- Links the pan and roll motors of a drone's camera gimbal.
- Datum: pan axis; z = 0 at the underside of the fixed base, 65 × 57.
- Pan motor: 35 across, turning face at z -5, four M2 on a 19 circle. Range ±160°; a fixed stop stands at the rear, at radii 18 to 27, in a hollow 2.5 deep.
- Roll motor: same diameter and holes, 15 long, axis fore and aft at z -77, rear face at x -64.5. Behind it a cap, 26 across and 1 thick, lies flush in the link's rear face at x -74.
- Yoke on the roll motor: hub of radius 25.4 from x -58.2 forward. Its 4 mm stop peg, 22.3 above the axis, reaches back to x -60.9; range ±40°. Behind the camera the yoke is a band 84 wide, from x -55 forward, with rear corners of radius 18, edges rounded to 2.5 and its top 26 above the roll axis.
- The camera sweeps a radius of 54 about x 10, z -77.
- Three cables, up to 2.4 thick, come down the pan motor's shaft; two of them go on through the roll motor's.
- Load: yoke and camera, 232 g, 60 in front of the roll motor's rear face; 13 N in a landing.
- 100 a year.

The camera hangs well forward of the roll motor, so stiffness matters more than strength. A hollow section gives it at low mass, and printing makes a bent, hollow arm with a cable duct in one piece. Hence sintered PA12.

A shallow base under the pan motor runs back into a neck, turns down through a knee, and ends in a round housing of radius 26.5. That keeps the whole link above and behind the camera's sweep. The yoke comes closer: rolled to its stop, its band passes 1.4 mm below the neck. Post, knee and neck have 2.6 mm walls; base and housing have 1.2. Where the neck enters the base, it is solid for 18 mm but for the cables' duct. A ring ties each motor's cup to the far wall. Two webs run between the rings, 8 mm apart, and guide the cables. I expect about 0.04 mm/N at the camera, to be tested.

A peg on the base meets the fixed pan stop. A curved slot 5.6 mm wide takes the yoke's peg with 0.8 mm each side. An opening in the rear reaches the roll motor's screws, and 5 mm holes let the loose powder out of base, neck and post. The hollow round the roll motor's cup is open to the post's, so with the part upside down its loose powder runs out through the duct; but the nearest of those holes are 46 mm above the roll axis, where no air jet reaches the bottom, and caked powder would stay in it. So the housing has a 5 mm hole of its own through its lowest wall, at x -67.

CAD program (CadQuery, mm):

```python
"""Crank. Under yoke and camera it gives 0.04 mm/N, and its first modes lie at 35 and 40 Hz with the pan motor held."""

import math
import cadquery as cq

SIDES = (1, -1)
HULL_WALL = 1.2
CLEAR_M2 = 2.4
PAN_HEIGHT = 131
TILT_HEIGHT = 54
ROLL_RANGE = (-40, 40)
DAMPERS = (48, 40)
PLATE = 1.5
BULGE_R, BASE_SIZE, MOUNT_H, BASE_DEPTH = 9.5, (65, 57), 4, 13
DRIVE_D = 35
DRIVE_PCD = 19
DRIVE_WALL = 2
DRIVE_POCKET = DRIVE_D + 1.4
LEAD_SLOT = (11, 3)  # radius and width of the way for a motor's lead through its cup
PAN_FACE = -5  # the pan rotor's face, below the seam of the base
ROLL_Z, ROLL_BACK, CRANK_T, ROLL_R, ROLL_SEAT = TILT_HEIGHT - PAN_HEIGHT, -74, 15, 26.5, -64.5
CRANK_ROWS = [(0, ROLL_R), (8, 25.7), (17, 23), (26, 19.3), (33, 17.5)]  # height above the roll axis, half width
KNEE_R, KNEE_ANGLE, NECK_LENGTH, NECK_BLEND = 10, 58, 46, 5
CRANK_WALL, CRANK_RIB, DUCT_HALF, POWDER_HOLE, POWDER_WAYS, POWDER_X = 2.6, 1.2, 4, 5, [(-34, -16), (-58, -31)], -67
RUNNING_GAP = 0.8  # between links that turn on one another
HUB_CAP_D, HUB_CAP_T, HUB_CAP_OPENING = 26, 1, 23.6
PEG_D = 4
PAN_PEG = (21, 26)
ROLL_PEG = 22.3


def polar(radius, angle):
    return radius * math.cos(math.radians(angle)), radius * math.sin(math.radians(angle))


def corners(length, width):
    return [(a * length / 2, b * width / 2) for a in SIDES for b in SIDES]


DRIVE_HOLES = [polar(DRIVE_PCD / 2, 45 + 90 * k) for k in range(4)]
PAN = cq.Plane.XY()
ROLL = cq.Plane((ROLL_SEAT, 0, ROLL_Z), (0, 1, 0), (1, 0, 0))


def block(xs, ys, zs):
    return cq.Workplane(origin=(xs[0], ys[0], zs[0])).box(xs[1] - xs[0], ys[1] - ys[0], zs[1] - zs[0], centered=False)


def rod(d, start, end):
    way = cq.Vector(*end) - cq.Vector(*start)
    return cq.Workplane(cq.Plane(start, normal=way)).circle(d / 2).extrude(way.Length)


def posts(d, places, z0, z1, plane=PAN):
    return cq.Workplane(plane).workplane(offset=z0).pushPoints(places).circle(d / 2).extrude(z1 - z0)


def ring(outside, bore, z0, z1, plane=PAN):
    return cq.Workplane(plane).workplane(offset=z0).circle(outside / 2).circle(bore / 2).extrude(z1 - z0)


def peg_slot(offset, radius, start, sweep, wall=0.0):
    """A stop peg runs clear of both flanks, and meets the slot's ends just beyond the axis's range"""
    half = PEG_D / 2 + RUNNING_GAP + wall
    inner, outer, middle, end = radius - half, radius + half, start + sweep / 2, start + sweep
    return (
        cq.Workplane(ROLL)
        .workplane(offset=offset)
        .moveTo(*polar(inner, start))
        .threePointArc(polar(inner, middle), polar(inner, end))
        .tangentArcPoint(polar(outer, end), relative=False)
        .threePointArc(polar(outer, middle), polar(outer, start))
        .tangentArcPoint(polar(inner, start), relative=False)
        .close()
        .extrude(4)
    )


def crank_section(half, inset, part_of=None):
    back, front, half = ROLL_BACK + inset, ROLL_BACK + CRANK_T - inset, half - inset
    low = 0 if part_of else -half
    rounded = " and >Y" if part_of else ""
    return (
        cq.Sketch()
        .polygon([(front, half), (back, half), (back, low), (front, low), (front, half)])
        .vertices(">X" + rounded)
        .fillet(3.5 - inset)
        .reset()
        .vertices("<X" + rounded)
        .fillet(5.5 - inset)
        .reset()
    )


def base_section(length, width, radius, z):
    return cq.Sketch().rect(length, width).vertices().fillet(radius).reset().moved(cq.Location((0, 0, z)))


def crank_body(inset, wall=0.0):
    """From the round roll housing up through the knee and the neck into the turning half of the base. Post, knee and neck are inset by wall."""
    rise, half = CRANK_ROWS[-1]
    knee_x, knee_z = ROLL_BACK + CRANK_T + KNEE_R, ROLL_Z + rise
    length, width, radius = BASE_SIZE[0] - 2 * inset, BASE_SIZE[1] - 2 * inset, BULGE_R - inset
    base = (
        cq.Workplane()
        .placeSketch(
            base_section(length, width, radius, -RUNNING_GAP - inset),
            base_section(length, width, radius, -5.5 + inset / 2),
            base_section(47 - inset, 47 - inset, radius, inset - BASE_DEPTH),
        )
        .loft(ruled=True)
    )
    housing = (
        cq.Workplane(origin=(0, 0, ROLL_Z))
        .placeSketch(crank_section(CRANK_ROWS[0][1], inset, "half"))
        .revolve(180, (0, 0, 0), (-1, 0, 0))
    )
    rows = [
        crank_section(w, wall if k > 1 else inset).faces().val().outerWire().moved(cq.Location((0, 0, ROLL_Z + z)))
        for k, (z, w) in enumerate(CRANK_ROWS)
    ]
    post = cq.Workplane(obj=cq.Solid.makeLoft(rows))
    knee = (
        cq.Workplane(origin=(0, 0, knee_z))
        .placeSketch(crank_section(half, wall))
        .revolve(KNEE_ANGLE, (knee_x, 0, 0), (knee_x, 1, 0))
    )
    neck = (
        cq.Workplane(origin=(0, 0, knee_z))
        .placeSketch(crank_section(half, wall))
        .extrude(NECK_LENGTH)
        .rotate((knee_x, 0, knee_z), (knee_x, 1, knee_z), KNEE_ANGLE)
    )
    body = housing.union(post).union(knee).union(neck).cut(block((-60, 40), (-30, 30), (-3, 20))).union(base)
    if not inset:
        body = (
            body.edges()
            .filter(lambda e: abs(e.Center().z + BASE_DEPTH) < 0.01 and e.Center().x < 0 and abs(e.Center().y) < half)
            .fillet(NECK_BLEND)
        )
    return body


floor = PAN_FACE - DRIVE_WALL
back, stop = ROLL_BACK - ROLL_SEAT, (ROLL_PEG, 90 + ROLL_RANGE[0], ROLL_RANGE[1] - ROLL_RANGE[0])

# A ring ties each motor's cup to the far wall, the two webs of the cables' duct run from ring to ring, and the neck's root is solid but for the duct
web = DUCT_HALF + CRANK_RIB
ribs = (
    ring(DRIVE_POCKET + 2.4, DRIVE_POCKET - 1, -BASE_DEPTH, 0)
    .union(ring(DRIVE_POCKET + 2.4, DRIVE_POCKET - 1, back, 0, ROLL))
    .union(block((ROLL_BACK, -13), (-web, web), (ROLL_Z + 14, 0)))
    .union(block((-30, -12), (-CRANK_ROWS[-1][1], CRANK_ROWS[-1][1]), (-25, 0)))
    .cut(block((ROLL_BACK, 0), (-DUCT_HALF, DUCT_HALF), (ROLL_Z, floor + 1)))
)
for x, z in POWDER_WAYS:
    ribs = ribs.cut(rod(POWDER_HOLE, (x, -web, z), (x, web, z)))

# Motor cups, the web under the stop peg, the cap's ledge, and the walls of the stop's slot and the finger notches
room = (
    crank_body(HULL_WALL, CRANK_WALL)
    .cut(ribs)
    .cut(posts(DRIVE_POCKET + 2.4, [(0, 0)], floor, 0))
    .cut(block((DRIVE_POCKET / 2, PAN_PEG[1]), (-PEG_D / 2, PEG_D / 2), (floor, 0)))
    .cut(posts(DRIVE_POCKET + 2.4, [(0, 0)], -DRIVE_WALL, 8, ROLL))
    .cut(posts(HUB_CAP_D + 3, [(0, 0)], back, back + HUB_CAP_T + 1.1, ROLL))
    .cut(peg_slot(3 - CRANK_RIB, *stop, CRANK_RIB))
)
for s in SIDES:
    room = room.cut(rod(18.6, (0, s * 20.6, -12.4), (0, s * 30, -12.4)))

part = crank_body(0).cut(room)
for s in SIDES:
    part = part.cut(rod(16, (0, s * 22, -12.4), (0, s * 30, -12.4)))
part = (
    part.cut(posts(DRIVE_POCKET, [(0, 0)], PAN_FACE, 0))
    .cut(posts(10, [(0, 0)], floor, PAN_FACE))
    .cut(posts(CLEAR_M2, DRIVE_HOLES, floor, PAN_FACE))
    .cut(posts(4.6, DRIVE_HOLES, -BASE_DEPTH, floor))
    .cut(posts(POWDER_HOLE, corners(*DAMPERS), -RUNNING_GAP - HULL_WALL, 0))
    # lets an air jet into the hollow round the roll motor's cup
    .cut(posts(POWDER_HOLE, [(POWDER_X, 0)], ROLL_Z - ROLL_R - 1, ROLL_Z - ROLL_R + 2))
    .union(block(PAN_PEG, (-PEG_D / 2, PEG_D / 2), (-1, MOUNT_H - PLATE - 0.5)))
    .cut(posts(DRIVE_POCKET, [(0, 0)], 0, 8, ROLL))
    .cut(posts(12, [(0, 0)], -DRIVE_WALL, 0, ROLL))
    .cut(
        block(
            (ROLL_SEAT - DRIVE_WALL, ROLL_SEAT),
            (-LEAD_SLOT[1] / 2, LEAD_SLOT[1] / 2),
            (ROLL_Z, ROLL_Z + LEAD_SLOT[0]),
        )
    )
    .cut(posts(CLEAR_M2, DRIVE_HOLES, -DRIVE_WALL, 0, ROLL))
    .cut(posts(HUB_CAP_D + 0.4, [(0, 0)], back, back + HUB_CAP_T, ROLL))
    .cut(posts(HUB_CAP_OPENING, [(0, 0)], back, -DRIVE_WALL - 1, ROLL))
    .cut(peg_slot(3, *stop))
)

result = part
```
